- Closes the opening in a robot's front cover through which a depth camera looks ahead. The camera works in infrared and should not be seen from outside.
- Datum: centre of the opening, on the cover's outer face.
- Opening: 90 wide, 50 high, corners of 6 mm, in a 3 mm plastic wall. The wall is bowed sideways at a radius of about 578 mm and leans back by about 1.2°.
- Screw tabs: two stand out from the wall's back above the opening, 32 to 54 mm either side of the middle. Their undersides lie 29 mm above the datum.
- Camera: front face 64 × 29 mm, 10 mm behind the datum, with lenses and projector up to 20 mm either side of the middle.
- The outside should be flush, with no edge for dirt to gather on.
- It must stand knocks from boxes and wiping with cleaner.
- One per robot, 3,000 a year.

Flush outside and held from behind: that makes the window a pane with a step. Polycarbonate takes the knocks, and a dark grade that passes infrared hides the camera without blinding it. Bare, though, it scratches under a cloth, and alkaline or solvent cleaners craze it, which would miss the need for wiping. So the outer face, and the edge round it that cleaner reaches through the gap, get a hard coat of 5 to 10 µm that passes infrared, before the pane is bonded in. The flange is masked for this, as glue holds poorly on the coat.

The pane follows the cover's bow and lean, and fills the opening with 0.2 mm of play all round. Behind the wall it widens into a flange of 98 × 57.5 mm, about 2 mm thick: by 4 mm at the sides and the bottom, but by only 3.5 mm at the top. With 4 mm there too, the top edge would lie 25 + 4 = 29 mm above the datum and touch the two screw tabs, so the pane would have no play upward and could jam. At 28.5 mm, with the pane pushed up by its 0.2 mm, 0.3 mm is left. The flange is bonded to the cover's back. A knock from outside pulls on that bond, so it runs all the way round.

Within the flange the back is hollowed over 85 × 45 mm, which leaves an even 2.5 mm for the camera to look through. That field is wider than the camera's face. The flange ends 5 mm behind the outer face, clear of the camera at 10 mm. The gate is on the flange, where its mark is hidden.

CAD program (CadQuery, mm):

```python
"""Sensor window, drawn where it sits in the robot.

The origin lies on the floor in the robot's middle, the front points to -y and z is up.
The datum, the centre of the opening on the cover's outer face, is at (0, -469.3, 139).
"""

import math
import cadquery as cq

WALL = 3
CREASE_Z = 105
DECK_Z = 174
FRONT_WALL = [(CREASE_Z, (320, 470, 579, 141)), (DECK_Z, (310, 468.5, 577.5, 126))]
WINDOW = (90, 50, 6)
WINDOW_Z = 139
TAB_GAP = 0.5  # from the flange's top edge up to the cover's screw tabs


def plan(z, outline, inset=0):
    """The body's outline from above: straight sides, bowed ends and round corners."""
    half, nose, bow, corner = (size - inset for size in outline)
    rise = math.sqrt((bow - corner) ** 2 - (half - corner) ** 2)
    side, grow = nose - bow + rise, bow / (bow - corner)
    x, y = (half - corner) * grow, nose - bow + rise * grow
    return (
        cq.Workplane("XY", origin=(0, 0, z))
        .moveTo(half, -side)
        .lineTo(half, side)
        .tangentArcPoint((x, y), relative=False)
        .threePointArc((0, nose), (-x, y))
        .tangentArcPoint((-half, side), relative=False)
        .lineTo(-half, -side)
        .tangentArcPoint((-x, -y), relative=False)
        .threePointArc((0, -nose), (x, -y))
        .tangentArcPoint((half, -side), relative=False)
        .close()
        .val()
    )


def hull(inset=0):
    """A solid through outlines at several heights."""
    wires = [plan(z, outline, inset) for z, outline in FRONT_WALL]
    return cq.Workplane(obj=cq.Solid.makeLoft(wires, True))


def pane(grow, inset, lower=0):  # lower takes so much off its top edge
    return (
        cq.Workplane("XZ", origin=(0, -445, WINDOW_Z - lower / 2))
        .rect(WINDOW[0] + 2 * grow, WINDOW[1] + 2 * grow - lower)
        .extrude(500 - 445)
        .edges("|Y")
        .fillet(WINDOW[2] + grow)
        .intersect(hull(inset))
    )


result = (
    pane(-0.2, 0)  # its outer face and edge get a hard coat
    .union(pane(4, WALL + 0.05, TAB_GAP))  # the flange that is bonded behind the shell, and masked from the coat
    .cut(hull(WALL + 2))
    .cut(pane(-2.5, 2.5))
)
```
